- An upright between the lower and upper rail of a robot's welded frame.
- Rails: mild steel, 38.1 mm square, one above the other, with 149.45 mm between their faces.
- A side cover 1.5 mm thick is screwed to the post's outer face with two M4 screws, 50 mm above and below mid-height. The cover must lie at least 4 mm inside the rails' outer faces, and comes off for service.
- Loads: 3,100 N of pull from the suspension, 405 N along the robot at one end in a hard stop, and, on four of a robot's eight posts, 270 N near mid-height from a bumper's bracket welded to one side.
- Outdoors, coated with the frame.
- 80 a year, welded by one person.

A square tube with square-cut ends needs no fitting before welding, so the post is sawn from 25.4 x 1.6 mm mild steel tube, 149.45 mm long. On the rails' centre line its outer face lies 6.35 mm inside theirs, which sinks the cover as asked.

The loads are small for it. The pull gives 3,100 / 135 mm² = 23 MPa at a screw seat. The stop bends each end with 405 x 149.45 / 2 = 30 N m, or 28 MPa. The bumper's bracket adds about 270 x 149.45 / 8 = 5 N m, or 5 MPa.

A 1.6 mm wall holds little more than two turns of an M4 thread, too few for a cover that comes off often. Two 6 mm holes, 50 mm from the middle, take rivet nuts instead. They are countersunk to 7 mm, so that the nuts' heads lie flush under the cover. Both are drilled through a template after the frame is welded, as welding could draw them away from the cover's holes.

CAD program (CadQuery, mm):

```python
"""Post, lying along y about its middle. Its outer face, with the two screw seats, is toward +x."""

import cadquery as cq

AXLE_Z = 178  # the tyre's radius
DECK_Z = 410  # underside of the deck
RAIL = 38.1
TUBE = 25.4
TUBE_WALL = 1.6
TUBE_R = 3
UPPER_Z = DECK_Z - TUBE - RAIL / 2
POST_L = UPPER_Z - AXLE_Z - RAIL
COVER_SCREW_Z = 50
RIVET_NUTS = {4: (6, 7, 10)}

bore = TUBE - 2 * TUBE_WALL
inside = cq.Workplane("XY").box(bore, POST_L, bore).edges("|Y").fillet(TUBE_R - TUBE_WALL)
piece = cq.Workplane("XY").box(TUBE, POST_L, TUBE).edges("|Y").fillet(TUBE_R).cut(inside)

body, head, length = RIVET_NUTS[4]
result = (
    piece.copyWorkplane(cq.Workplane("YZ", origin=(TUBE / 2, 0, 0)))
    .pushPoints([(-COVER_SCREW_Z, 0), (COVER_SCREW_Z, 0)])
    .cskHole(body, head, 90, depth=length)
)
```
